- Floor of a small indoor robot: it carries all the rest. One a year, used dry.
- Datum: centre; x rearward, y right, in mm.
- Motor brackets below, M4: x −79.5 and −42.5, y ±18 and ±49.
- Motor driver below, M3: (±20.5, ±28.5).
- Upright panel, 178 wide, stands on x 0 to 5; its braces, M4: x −12.7 and −31, y ±82.5.
- Battery, 2.4 kg, stands flat on x −65 to 0, y ±75.5.
- Caster rods, M4: x 70 and 95, y ±17.5.
- Hard drive above, M3: (30.65, −8.5), (30.65, −85.1), (92.35, −85.1).
- Servo board above, M3: (53, 45), (91, 95).
- Cable grommet, 12 mm hole: (33, 45).
- Load: 4.5 kg robot, resting on wheels at x −61 and the caster at x 82.5.
- Room: 240 mm square.

The outermost holes, at x 95 and y 95, need some edge beyond them. A 203 mm square leaves 6.5 mm to their centres and stays well inside 240.

Plywood 5 mm thick is stiff enough. With the whole 44 N taken midway between axle and caster, the moment is 44 x 143.5 / 4 = 1,580 N mm. On 203 x 5² / 6 = 846 mm³ that is under 2 MPa. With 203 x 5³ / 12 = 2,115 mm⁴, and even at 1,000 MPa, a low modulus for thin plywood across its face grain, the panel sags 44 x 143.5³ / (48 x 1,000 x 2,115) = 1.3 mm, under 1% of the span. It also insulates the boards, which thin metal sheet would not.

One routed panel with plain drilled holes suits a single piece. The bracket and driver holes are countersunk from above, because half of them lie under the battery, which must stand flat. The others stay plain: 4.5 mm for M4 and 3.4 mm for M3, enough play to line up several bought units.

The part in CadQuery (millimetres):

```python
"""Deck."""

import cadquery as cq

PLY = 5
DECK = 203
M3_CLEAR, M4_CLEAR = 3.4, 4.5
M3_SINK, M4_SINK = 6.3, 8.4  # countersinks that take DIN 965 screw heads flush
CABLE_HOLE, CABLE_HOLE_AT = 12, (33, 45)
BRACE_Y = 82.5
BRACE_HOLES = (12.7, 31)  # from the corner, on both legs
AXLE_X = -61
BRACKET_Y = 61.5  # outer face
BRACKET_HOLES = [(x, y) for x in (-18.5, 18.5) for y in (12.5, 43.5)]  # along the leg, in from the corner
CASTER_X = 82.5
CASTER_PITCH = (25, 35)
CASTER_RODS = [(CASTER_X + a * CASTER_PITCH[0] / 2, b * CASTER_PITCH[1] / 2) for a in (-1, 1) for b in (-1, 1)]
DRIVE_AT = (61.5, -44.5)
DRIVE_HOLES = [(x, y) for x in (-30.85, 30.85) for y in (36, -40.6)]  # SFF-8201, 61.7 x 76.6
SERVO_AT = (72, 70)
SERVO_HOLES = [(-19, -25), (19, 25), (19, -25)]  # the last stays empty
DRIVER_HOLES = [(x, y) for x in (-20.5, 20.5) for y in (-28.5, 28.5)]
BRACKET_BOLTS = [(AXLE_X + x, side * (BRACKET_Y - y)) for side in (-1, 1) for x, y in BRACKET_HOLES]
BRACE_BOLTS = [(-at, side * BRACE_Y) for side in (-1, 1) for at in BRACE_HOLES]
DRIVE_POSTS = [(DRIVE_AT[0] + x, DRIVE_AT[1] + y) for x, y in DRIVE_HOLES]
DRIVE_BOLTS = DRIVE_POSTS[:2] + DRIVE_POSTS[3:]  # the post over the caster's plate only stands on the deck
SERVO_POSTS = [(SERVO_AT[0] + x, SERVO_AT[1] + y) for x, y in SERVO_HOLES[:2]]

deck = (
    cq.Workplane("XY")
    .box(DECK, DECK, PLY, centered=(True, True, False))
    .faces(">Z")
    .workplane(origin=(0, 0, PLY))
    .pushPoints(BRACKET_BOLTS)
    .cskHole(M4_CLEAR, M4_SINK, 90)
    .pushPoints(DRIVER_HOLES)
    .cskHole(M3_CLEAR, M3_SINK, 90)
    .pushPoints(BRACE_BOLTS + CASTER_RODS)
    .hole(M4_CLEAR)
    .pushPoints(DRIVE_BOLTS + SERVO_POSTS)
    .hole(M3_CLEAR)
    .pushPoints([CABLE_HOLE_AT])
    .hole(CABLE_HOLE)
)

result = deck
```
